A strain-wave reducer in a robot's wrist needs a lid that also carries the outer end of its input shaft, which turns at up to 5,500 rpm. Measured outward from the face of the reducer's fixed ring, the lid sits in a 60 mm bore and is held with the ring by eight M3 screws on a 54 mm circle; the shaft's 8 × 19 × 6 sealed bearing lies from 3 to 9 mm and must be held both ways against the reducer's thrust. The reducer's 43 mm cup turns just below the face, and outside, a pulley has a 15.5 mm hub from 9.4 mm and a 32 mm flange from 10.5 mm, with a belt that drives with 66 N; yearly need, 500.

The bearing must be fixed in both directions within a few millimetres of length. It slides into a 19 mm bore from the reducer's side and meets a 1 mm lip with a 16.5 mm bore. A standard circlip in a 20 mm groove holds it from behind. Lip and circlip take the thrust, so no press fit is needed.

The lid is 5 mm thick over the screws and 10 mm at a 28 mm hub round the bearing. It ends 0.5 mm short of the pulley's flange. The lip also leaves 0.5 mm round the pulley's hub, a narrow gap that keeps belt dust from the bearing's seal.

A recess 46 mm across and 0.5 mm deep keeps the inner face off the turning cup. At 59.98 mm the rim centres in the bore. Loads are small, so it is turned from 6061-T6 bar and drilled.

CAD program (OpenSCAD, mm):

```openscad
// Bend input cap.

$fn = 96;

SLIP = 0.02;  // the clearance of bearing rings that slide, and of the strain-wave sets' pilots
CLEAR_3 = 3.4;
WAVE_17_D = 60;
WAVE_17_CIRCLE = 54;
PULLEY_Y = 51.5;
PULLEY_NOSE = 1.5;
PULLEY_BEARING = [8, 19, 6];
BEND_WAVE_Y = 41;

PULLEY_SEAT_Y = PULLEY_Y - PULLEY_NOSE;
OUTER_BEARING_Y = PULLEY_SEAT_Y - PULLEY_BEARING[2];
INPUT_CAP_T = 5;
INPUT_CAP_L = PULLEY_Y - 0.5 - BEND_WAVE_Y;
INPUT_BEARING_Z = OUTER_BEARING_Y - BEND_WAVE_Y;
CAP_GROOVE = 20;  // DIN 472 for a 19 mm bore
CAP_CIRCLIP_T = 1;

chamfer = 0.3;
eps = 0.01;

flange_r = (WAVE_17_D - SLIP) / 2;
boss_r = 28 / 2;
recess_r = 46 / 2;
recess_z = 0.5;
seat_r = PULLEY_BEARING[1] / 2;
groove_r = CAP_GROOVE / 2;
groove_z = INPUT_BEARING_Z - CAP_CIRCLIP_T - 0.1;
lip_r = 16.5 / 2;
lip_z = INPUT_BEARING_Z + PULLEY_BEARING[2];

// lip and circlip take the wave generator's thrust both ways
module input_cap() {
    rotate_extrude()
        polygon([
            // flange and boss
            [flange_r - chamfer, 0],
            [flange_r, chamfer],
            [flange_r, INPUT_CAP_T - chamfer],
            [flange_r - chamfer, INPUT_CAP_T],
            [boss_r, INPUT_CAP_T],
            [boss_r, INPUT_CAP_L - chamfer],
            [boss_r - chamfer, INPUT_CAP_L],
            // lip
            [lip_r + chamfer, INPUT_CAP_L],
            [lip_r, INPUT_CAP_L - chamfer],
            [lip_r, lip_z + chamfer],
            [lip_r + chamfer, lip_z],
            // bearing seat and circlip groove
            [seat_r, lip_z],
            [seat_r, INPUT_BEARING_Z],
            [groove_r, INPUT_BEARING_Z],
            [groove_r, groove_z],
            [seat_r, groove_z],
            [seat_r, recess_z + chamfer],
            [seat_r + chamfer, recess_z],
            // recess
            [recess_r, recess_z],
            [recess_r, 0]
        ]);
}

module screws() {
    for (k = [0:7])
        rotate([0, 0, 22.5 + 360 * k / 8])
            translate([WAVE_17_CIRCLE / 2, 0, -eps])
                cylinder(d = CLEAR_3, h = INPUT_CAP_T + 2 * eps);
}

difference() {
    input_cap();
    screws();
}
```
